Between shoulder and elbow of a 2 m welding robot runs this arm, with both joints' reducers on its left. Take the shoulder axis and its reducer's output face as datum. That output is 160 mm across, with twelve M10 threads on a 122 circle. The elbow axis is parallel, 780 away, and its reducer's output lies in the same plane: 112 across, eight M8 on 86. A 48 mm cable bundle enters from the left at 260 and leaves at 520, through oval grommets 110 × 56. Two M16 stop bolts with 20 mm of thread seat 4 mm left of the datum face: one 135 from the shoulder axis, 35° below the line to the elbow, the other 100 from the elbow axis, 32.5° above the line back. With the shoulder at 90° (this arm upright) and the elbow at 0° (the forearm level), a 4 mm gauge hole in each neighbour looks the same way as this arm's underside. Peak torque is 3,060 N·m at the shoulder and 1,020 at the elbow. The wire's accuracy depends on this arm's stiffness. We make 100 a year.

Stiffness and a way for cables call for a closed, hollow section, and a cored sand casting gives it in one piece. I take ductile iron: it is more than twice as stiff as aluminium, and this close to the shoulder its weight costs little torque.

At 480 from the shoulder axis the arm is 140 high and 76 wide with 7 mm walls. Even the full 3,060 N·m would give only about 40 MPa there. Each hub has a milled recess 4 deep that centres the reducer's output, and 18 mm of iron under the screw heads. Those screws go in from the right, through openings of 148 and 108 mm that clear their heads. Plates close the openings later.

Two ports in the left wall take the grommets. The long core needs holding between the hubs, so there is a third, small opening at 440 in the right wall. The stop bolts stand on bosses of their own. A 4 mm gauge hole at each hub serves to zero the joints.

The part in CadQuery (millimetres):

```python
"""Lower arm. x runs from the shoulder axis to the elbow, y up and z to the right; the datum, the reducers' output faces, lies at z = 70."""

import math
import cadquery as cq

PITCH = {3: 0.5, 4: 0.7, 5: 0.8, 6: 1, 8: 1.25, 10: 1.5, 12: 1.75, 16: 2, 20: 2.5}  # ISO 261 coarse
CLEAR = {3: 3.4, 4: 4.5, 5: 5.5, 6: 6.6, 8: 9, 10: 11, 12: 13.5, 16: 17.5}  # ISO 273 medium
PIN = 4
PIN_IN = 5
LEAD = 0.5  # lead-in chamfer
EDGE = 0.5


class Bolts:
    def __init__(self, pcd, count, m, start=0):
        self.pcd, self.count, self.m, self.start = pcd, count, m, start


class Cycloid:
    def __init__(self, carrier, out):
        self.carrier, self.out = carrier, out


class Hub:
    def __init__(self, x, reducer, boss, belly, window, cap, screws):
        self.x, self.reducer, self.boss, self.belly = x, reducer, boss, belly
        self.window, self.cap, self.screws = window, cap, screws


ARM_L = 780
RV2 = Cycloid(160, Bolts(122, 12, 10))
RV3 = Cycloid(112, Bolts(86, 8, 8))
PILOT = 4  # depth of the recesses that centre the cycloidal carriers
TOOLING_D = 8  # holes that hold a piece on the mill's plate
HUB_Z = 70
ARM_MID, ARM_FLOOR, ARM_FACE = 125, 88, 168
ARM_ROWS = [(x, -half, half, z0, z1, 4, ARM_MID) for x, half, z0, z1 in [(-118, 118, 82, 166), (20, 118, 82, 166), (150, 90, 82, 168), (260, 78, 84, 170), (480, 70, 94, 170), (660, 68, 94, 166), (765, 84, 94, 164), (864, 84, 94, 164)]]
ARM_ROOM = [(x, -half, half, z0, z1, 4, ARM_MID) for x, half, z0, z1 in [(40, 70, 104, 146), (100, 84, 100, 150), (160, 80, 89, 161), (260, 71, 91, 163), (480, 63, 101, 163), (650, 60, 101, 159), (710, 50, 108, 146), (760, 44, 110, 142)]]
HUBS = [Hub(0, RV2, 196, 212, 148, 174, Bolts(161, 4, 4, 45)), Hub(ARM_L, RV3, 140, 146, 108, 134, Bolts(121, 4, 4, 45))]
PORT = (110, 56, 24)
PORT_X = (260, 520)
CORE_X, CORE_HOLE, CORE_COVER, CORE_SCREWS = 440, (56, 24, 11), (100, 42, 10), [(-40, 0), (40, 0)]  # a covered opening, through which the long core is held
DOGS = ((135, -35), (100, 147.5))
DOG_M, DOG_IN, DOG_BOSSES = 16, 20, (35, 32)  # their thread, its length, and the bosses that they stand on
DOG_Z = HUB_Z - PILOT
DOG_AT = [(hub.x + r * math.cos(math.radians(turn)), r * math.sin(math.radians(turn))) for hub, (r, turn) in zip(HUBS, DOGS)]


def level(x, z):
    """A workplane across z, centred at x."""
    return cq.Workplane("XY", origin=(x, 0, z))


def ring(bolts, x, z):
    """The places of a bolt circle about z."""
    return level(x, z).polarArray(bolts.pcd / 2, bolts.start, 360, bolts.count)


def tap(places, m, depth):
    """A blind thread at its major diameter; it is drilled three pitches deeper."""
    deeper = depth + math.copysign(3 * PITCH[m], depth)
    thread = places.circle(m / 2).extrude(depth)
    return thread.union(places.circle((m - PITCH[m]) / 2).extrude(deeper))


def rounded(length, width, corner):
    return cq.Sketch().rect(length, width).vertices().fillet(corner).reset()


def turned(profile, centre=(0, 0, 0), plane="XZ"):
    """A revolve of (radius, height) corners; a third number rounds that corner."""
    half = cq.Sketch().polygon([p[:2] for p in [*profile, profile[0]]])
    for r, h, radius in (p for p in profile if len(p) == 3):
        half = half.reset().vertices(cq.selectors.NearestToPointSelector((r, h, 0))).fillet(radius)
    return cq.Workplane(plane, origin=centre).placeSketch(half.reset()).revolve(360, (0, 0, 0), (0, 1, 0))


def section(x, y0, y1, z0, z1, n, mid, slope):
    """The outline across x: y0 to y1 wide at the parting mid, z0 to z1 high; n: 2 an ellipse, 6 nearly square; slope: the draft."""
    y, half, edges = (y0 + y1) / 2, (y1 - y0) / 2, []
    for high in (z1 - mid, z0 - mid):
        lean = min(slope * abs(high), 0.6 * half)
        turns = [k * math.pi / 400 for k in range(401)]
        rise = [abs(math.sin(t)) ** (2 / n) if 0 < k < 400 else 0 for k, t in enumerate(turns)]
        fine = [cq.Vector(x, y + (half - lean * r) * math.copysign(abs(math.cos(t)) ** (2 / n), math.cos(t)), mid + high * r) for t, r in zip(turns, rise)]
        run = [0]
        for a, b in zip(fine, fine[1:]):
            run.append(run[-1] + (b - a).Length)
        points = [fine[0]]
        for k in range(1, 12):
            s = run[-1] * k / 12
            i = max(j for j, length in enumerate(run) if length <= s)
            points.append(fine[i] + (fine[i + 1] - fine[i]) * ((s - run[i]) / (run[i + 1] - run[i])))
        points.append(fine[-1])
        ways = [cq.Vector(0, -lean, way * high).normalized() * (run[-1] / 12) for way in (1, -1)]
        edges.append(cq.Edge.makeSpline(points, tangents=ways, parameters=list(range(13)), scale=False))
    return cq.Wire.assembleEdges(edges)


def barrel_end(last, depth):
    """Rows that close a loft as a barrel about z."""
    x, y0, y1, z0, z1, n, mid = last
    y, rows = (y0 + y1) / 2, []
    for f in (0.12, 0.2, 0.3, 0.4, 0.5, 0.6, 0.7, 0.8, 0.87, 0.93, 0.97, 0.99, 1):
        high = 1 - (1 - f) ** 4 * 1.3
        rows.append((x + depth * (1 - math.sqrt(1 - f * f)), y + (y0 - y) * f, y + (y1 - y) * f, mid + (z0 - mid) * high, mid + (z1 - mid) * high, n, mid))
    return rows


def even(rows):
    """Rows at even steps, on curves that pass through the given ones without overshoot."""
    steps = [math.hypot(b[0] - a[0], max(abs(v - u) for u, v in zip(a[1:5], b[1:5]))) for a, b in zip(rows, rows[1:])]
    rates = [[(v - u) / h for u, v in zip(a, b)] for a, b, h in zip(rows, rows[1:], steps)]
    slopes = [rates[0], *([2 * p * q / (p + q) if p * q > 0 else 0 for p, q in zip(a, b)] for a, b in zip(rates, rates[1:])), rates[-1]]
    out, count = [], min(max(round(sum(steps) / 15), 20), 40)
    for i in range(count):
        s, k = i * sum(steps) / (count - 1), 0
        while k < len(steps) - 1 and s > steps[k]:
            s, k = s - steps[k], k + 1
        t, h = s / steps[k], steps[k]
        out.append([(1 + 2 * t) * (1 - t) ** 2 * a + t * (1 - t) ** 2 * h * p + t * t * (3 - 2 * t) * b + t * t * (t - 1) * h * q for a, b, p, q in zip(rows[k], rows[k + 1], slopes[k], slopes[k + 1])])
    return out


def lofted(rows, start=0, end=0, draft=2):
    """A smooth solid along x through rows (x, y0, y1, z0, z1, n, mid); start and end: the radius of a barrel that closes it."""
    rows = even([*(barrel_end(rows[0], start) if start else rows[:1]), *rows[1:-1], *(barrel_end(rows[-1], -end)[::-1] if end else rows[-1:])])
    near = [(rows[max(k - 1, 0)], rows[min(k + 1, len(rows) - 1)]) for k in range(len(rows))]
    steep = [min(math.hypot(1, max(abs(b[1] - a[1]), abs(b[2] - a[2])) / (b[0] - a[0])), 4) for a, b in near]
    return cq.Workplane(obj=cq.Solid.makeLoft([section(*r, math.tan(math.radians(draft)) * s) for r, s in zip(rows, steep)]))


def lower_arm_skin():
    skin = lofted(ARM_ROWS, ARM_ROWS[0][2], ARM_ROWS[-1][2])
    for hub in HUBS:
        skin = skin.union(turned([(0, HUB_Z + 7), (18, HUB_Z + 7, 4), (28, HUB_Z - PILOT - 3), (hub.boss / 2, HUB_Z - PILOT - 3, 4), (hub.boss / 2 + 3, ARM_MID), (0, ARM_MID)], (hub.x, 0, 0)))
        skin = skin.union(turned([(0, ARM_MID), (hub.cap / 2 + 5, ARM_MID), (hub.cap / 2 + 2, ARM_FACE + 3, 4), (0, ARM_FACE + 3)], (hub.x, 0, 0)))
    for (x, y), d in zip(DOG_AT, DOG_BOSSES):
        skin = skin.union(turned([(0, -3), (d / 2, -3, 3), (d / 2 + 2, ARM_MID - DOG_Z - 5), (0, ARM_MID - DOG_Z - 5)], (x, y, DOG_Z)))
    return skin


def lower_arm_room():
    room = lofted(ARM_ROOM)
    for hub in HUBS:
        r, belly = hub.window / 2, hub.belly / 2
        room = room.union(turned([(0, ARM_FLOOR + 3), (r, ARM_FLOOR + 3, 5), (belly, 107, 8), (belly, 146, 8), (r, 153), (r, ARM_FACE + 3), (r - 3, ARM_FACE + 33), (0, ARM_FACE + 33)], (hub.x, 0, 0)))
    for x in PORT_X:
        room = room.union(level(x, ARM_MID).placeSketch(rounded(*PORT)).extrude(55 - ARM_MID, taper=2))
    return room.union(level(CORE_X, ARM_FACE - 20).placeSketch(rounded(*CORE_HOLE)).extrude(48, taper=2))


arm = lower_arm_skin().cut(lower_arm_room())

for hub in HUBS:
    bolts, bore = hub.reducer.out, hub.reducer.carrier / 2
    arm = arm.cut(level(hub.x, HUB_Z + 7).circle(TOOLING_D / 2).extrude(ARM_FLOOR - HUB_Z))
    arm = arm.cut(level(hub.x, HUB_Z - PILOT).circle(hub.boss / 2 + 4).extrude(-3))
    arm = arm.cut(turned([(0, 0), (bore + LEAD, 0), (bore, LEAD), (bore, PILOT), (0, PILOT)], (hub.x, 0, HUB_Z - PILOT)))
    arm = arm.cut(ring(bolts, hub.x, HUB_Z).circle(CLEAR[bolts.m] / 2).extrude(ARM_FLOOR - HUB_Z + 3))
    arm = arm.cut(level(hub.x, ARM_FACE).circle(hub.cap / 2 + 5).extrude(3))
    face = arm.faces(cq.selectors.NearestToPointSelector((hub.x, 0, ARM_FACE))).val()
    arm = arm.newObject(face.outerWire().Edges()).chamfer(EDGE)
    arm = arm.cut(ring(bolts, hub.x, ARM_FLOOR).circle(bolts.m).extrude(4))
    arm = arm.cut(tap(ring(hub.screws, hub.x, ARM_FACE), hub.screws.m, -9))

# One on each side of a joint: a two-pin gauge enters both with this arm upright and the forearm level.
for hub, end in zip(HUBS, (ARM_ROWS[0], ARM_ROWS[-1])):
    arm = arm.cut(turned([(0, 0), (PIN / 2, 0), (PIN / 2, PIN_IN + 1), (0, PIN_IN + 1 + 0.3 * PIN)], (hub.x, end[1] - LEAD, ARM_MID), "XY"))

for dog, d in zip(DOG_AT, DOG_BOSSES):
    arm = arm.cut(level(0, DOG_Z).pushPoints([dog]).circle(d / 2 + 3).extrude(-3))
arm = arm.cut(tap(level(0, DOG_Z).pushPoints(DOG_AT), DOG_M, DOG_IN + 3))

arm = arm.cut(level(CORE_X, ARM_FACE).placeSketch(rounded(CORE_COVER[0] + 2, CORE_COVER[1] + 2, CORE_COVER[2])).extrude(3))
arm = arm.cut(level(CORE_X, ARM_FACE).pushPoints(CORE_SCREWS).circle(4 / 2).extrude(-6))

result = arm
```
